Two of this part, one turned over about x, close round a sliding lock plate and form the core of a tong hinge. Datum: pivot axis; plate's mid-plane z 0; tips to -x; mm.

- Between arm sides 18.4 apart, on a 3.0 pin.
- Plate: 1.2 thick, 12.4 wide, with a slot 5.4 wide from x -19.5 to 2.7. It moves 9 towards +x, and the core stops it both ways against 50 N.
- The plate's edges have notches 0.8 deep at x -7 and -16. The core must hold the plate there by a click.
- The arms' inner faces lie 10 from the axis. The core stops them at 12.75° from the centre line. At 1.6° they are shut, and the core may then tilt no more than 1.5°.
- One half carries a spring coil, 7.2 high, whose bore shrinks to 9.4.
- Hot wash water. 600,000 a year.

The part slides, clicks and gets wet, which suits acetal. Every feature lies along one draw, so the mould needs no slides.

- **Guide:** a 1 mm cheek stands 0.7 mm from the mid-plane, so two leave 1.4 mm for the plate.
- **Key:** 13.2 x 5.2 mm, 9 mm shorter than the slot.
- **Click:** a finger 2.1 mm thick and 12.5 mm long, whose tooth drops 0.75 mm into the notches. Lifting it strains the root by 3 x 2.1 x 0.75/(2 x 12.5²) = 1.5%. A 1 mm slit frees it from the cheek.
- **Heel:** at x 7 to 10, cut at 12.75° and nearly as wide as the arm, to spread the blow of a snap open.
- **Bridge:** at x -13 to -9.2, it meets the floors after 1.5° of tilt.
- **Arbor:** 8.8 mm, clear of the wound coil.

The bore is 3.2 mm, countersunk to lead the pin in. A peg and a hole on each half press the pair together with 0.08 mm of interference.

The part in CadQuery (millimetres):

```python
"""Bushing."""

from math import cos, radians, tan
import cadquery as cq

SPREAD, SPREAD_SHUT = 25.5, 3.2  # between the arms' backs, open and with the tips together
OPEN, SHUT = SPREAD / 2, SPREAD_SHUT / 2
SHEET, CORNER_R = 0.8, 2
BACK = 10.8
FLOOR = BACK - SHEET
INNER_W = 20
PLAY = 0.1
RIVET_D = 3
PLATE_W = 12.4
SLOT_W = 5.4
SLOT_END = -19.5
PLATE_T = 1.2
STROKE = 9
BUSH_H, BUSH_D, BUSH_BORE, BUSH_CHAMFER = (INNER_W - PLAY) / 2 - SHEET, 8.8, RIVET_D + 2 * PLAY, 0.5
CHEEK, CHEEK_TOP, CHEEK_W = PLATE_T / 2 + PLAY, 1.7, 10.8  # the face that guides the plate
HEEL_X, BRIDGE_X = (7, 10), (-13, -9.2)  # the heel stops the open arms, and the bridge centres the lock between the shut ones
BRIDGE_ROOM = 1.5  # degrees, so that the heads meet first
PEG_D, PEG_Y, PEG_TIGHT = 1.6, 8.2, 0.08
DETENT_X, DETENT_W, DETENT_R, CATCH = -7, 2.1, 0.8, 0.75  # a spring finger, whose tooth drops into notches in the plate's edge
DETENT_Y, DETENT_ROOT = PLATE_W / 2 + 2 * PLAY, 5.5


def both_sides(half):
    """Corners (x, y, radius) of one side, then of the other."""
    return half + [(x, -y, r) for x, y, r in reversed(half)]


def rounded(corners):
    """A face with these corners (x, y, radius)."""
    points = [(x, y) for x, y, _ in corners]
    shape = cq.Sketch().polygon(points + points[:1])
    for x, y, r in corners:
        if r:
            shape = shape.reset().vertices(cq.selectors.NearestToPointSelector((x, y, 0))).fillet(r)
    return shape.reset()


def on_floor(x, angle):
    """The corner at x that touches the floor of an arm which stands at this angle."""
    return x, FLOOR / cos(radians(angle)) - x * tan(radians(angle))


def detent_outline():
    """The spring finger, from its root under the heel to its tooth."""
    tip, tooth, back, r = DETENT_X - DETENT_R, PLATE_W / 2 - CATCH, DETENT_Y + DETENT_W, DETENT_R - 0.02
    return [(HEEL_X[1], DETENT_Y, 0), (HEEL_X[1], back - 1, 0), (HEEL_X[0], back, 0), (tip, back, 1),
            (tip, tooth, r), (DETENT_X + DETENT_R, tooth, r), (DETENT_X + DETENT_R, DETENT_Y, 0)]


def make_bushing():
    """A cheek beside the plate, with the bridge, the key that ends the stroke both ways, the detent, the heel and the spring's arbor."""
    key_end, peg_x, slit = SLOT_END + STROKE, sum(BRIDGE_X) / 2, DETENT_Y - CHEEK_W / 2
    bridge = [(*on_floor(x, SHUT - BRIDGE_ROOM), 0.6) for x in BRIDGE_X]
    cheek = [*bridge, (BRIDGE_X[1], BUSH_D / 2, 0.5), (DETENT_X + 2, BUSH_D / 2, 1), (DETENT_X + 4, CHEEK_W / 2, 1), (HEEL_X[1], CHEEK_W / 2, 0)]

    bridge_ends = (
        cq.Workplane("XY")
        .placeSketch(rounded(both_sides(bridge)))
        .extrude(CHEEK)
        .cut(cq.Workplane("XY", origin=(peg_x, 0, 0)).box(PLATE_W, PLATE_W + 2 * PLAY, 4 * CHEEK))
    )
    key = (
        cq.Workplane("XY", origin=((key_end + SLOT_W / 2) / 2, 0, 0))
        .slot2D(SLOT_W / 2 - key_end, SLOT_W - 2 * PLAY)
        .extrude(CHEEK)
    )
    guide = (
        cq.Workplane("XY", origin=(0, 0, CHEEK))
        .placeSketch(rounded(both_sides(cheek)))
        .extrude(CHEEK_TOP - CHEEK)
    )
    root_x, root_y = DETENT_ROOT - slit / 2, DETENT_Y - slit / 2
    detent_root = (
        cq.Workplane("XY", origin=(0, 0, CHEEK))
        .moveTo(root_x, root_y - slit)
        .lineTo(HEEL_X[1], root_y - slit)
        .lineTo(HEEL_X[1], root_y + slit)
        .lineTo(root_x, root_y + slit)
        .lineTo(root_x, DETENT_Y)
        .threePointArc((DETENT_ROOT, root_y), (root_x, DETENT_Y - slit))
        .close()
        .extrude(CHEEK_TOP - CHEEK)
    )
    detent = cq.Workplane("XY").placeSketch(rounded(detent_outline())).extrude(CHEEK_TOP, both=True)
    heel = (
        cq.Workplane("XY", origin=(0, 0, CHEEK_TOP))
        .polyline([(x, y) for x, y, _ in both_sides([(*on_floor(x, OPEN), 0) for x in HEEL_X])])
        .close()
        .extrude(BUSH_H - CHEEK_TOP)
        .faces(">Z")
        .edges("<Y or >Y")
        .fillet(CORNER_R - SHEET)
    )
    arbor = (
        cq.Workplane("XY", origin=(0, 0, CHEEK_TOP))
        .circle(BUSH_D / 2)
        .extrude(BUSH_H - CHEEK_TOP, taper=0.5)
    )
    peg = (
        cq.Workplane("XY", origin=(peg_x, PEG_Y, 0))
        .circle((PEG_D + PEG_TIGHT) / 2)
        .extrude(-(CHEEK_TOP - PLAY))
    )
    return (
        guide.union(bridge_ends)
        .union(key)
        .union(detent_root)
        .union(detent)
        .union(heel)
        .union(arbor)
        .union(peg)
        .copyWorkplane(cq.Workplane("XY", origin=(0, 0, BUSH_H)))
        .pushPoints([(0, 0)])
        .cskHole(BUSH_BORE, BUSH_BORE + 2 * BUSH_CHAMFER, 82)
        .pushPoints([(peg_x, -PEG_Y)])
        .hole(PEG_D)
    )


result = make_bushing()
```
